A table top turns on an upright 8 mm bolt, and this piece holds the bolt's bearings. It spans two upright rails, each 20 mm thick, whose inner faces are 120 mm apart, with the bolt midway. Heights are measured down from the rails' upper edges: a block that turns with the top fills the first 20 mm, and the rails end at 65 mm. Two flanged plastic bushes, 10 mm in diameter, enter from above and below, each 6.5 mm into the piece with a 1 mm flange outside. The bolt pulls up with as much as 200 N when someone leans on the edge of the top, and the frame's 35 N hangs from it when the table is lifted. Indoor use; 400 a year.

The two bushes take 13 mm of depth, so an 18 mm oak board holds both with 5 mm between them. One 9.9 mm hole drilled right through grips the 10 mm bushes and keeps them in line.

The grain runs along the 120 mm span. With a width of 70 mm, the weakest section is at the hole, where 200 N gives 200 × 120 / 4 / (60 × 18² / 6) = 1.9 MPa.

The ends are end grain, which glue alone holds poorly. Each has two 8 mm dowel holes, 40 mm apart and 30 mm deep, with 5 mm of wood above and below. The piece is sawn square and drilled in a jig, and stays unpainted.

The model, in FreeCAD:

```python
"""Bridge, z up. The origin is on the bolt's axis at mid-thickness, 31 mm below the rails' upper edges."""

import FreeCAD as App
import Part
from FreeCAD import Vector

INSIDE_Y = 60  # from the bolt's axis to each rail's inner face
DOWEL_D = 8
DOWEL_L = 40
IN_APRON_FACE = 11
GLUE_ROOM = 1
BRIDGE_DOWELS = (-20, 20)
BRIDGE_W, BRIDGE_T = 70, 18
BUSH_HOLE = 9.9

BRIDGE_BORE = DOWEL_L - IN_APRON_FACE + GLUE_ROOM

bridge = Part.makeBox(
    BRIDGE_W, 2 * INSIDE_Y, BRIDGE_T, Vector(-BRIDGE_W / 2, -INSIDE_Y, -BRIDGE_T / 2)
)
bridge = bridge.cut(
    Part.makeCylinder(BUSH_HOLE / 2, BRIDGE_T + 2, Vector(0, 0, -BRIDGE_T / 2 - 1))
)
for end in (-1, 1):
    for x in BRIDGE_DOWELS:
        bore = Part.makeCylinder(
            DOWEL_D / 2, BRIDGE_BORE, Vector(x, end * INSIDE_Y, 0), Vector(0, -end, 0)
        )
        bridge = bridge.cut(bore)

result = bridge
Part.show(result)
```
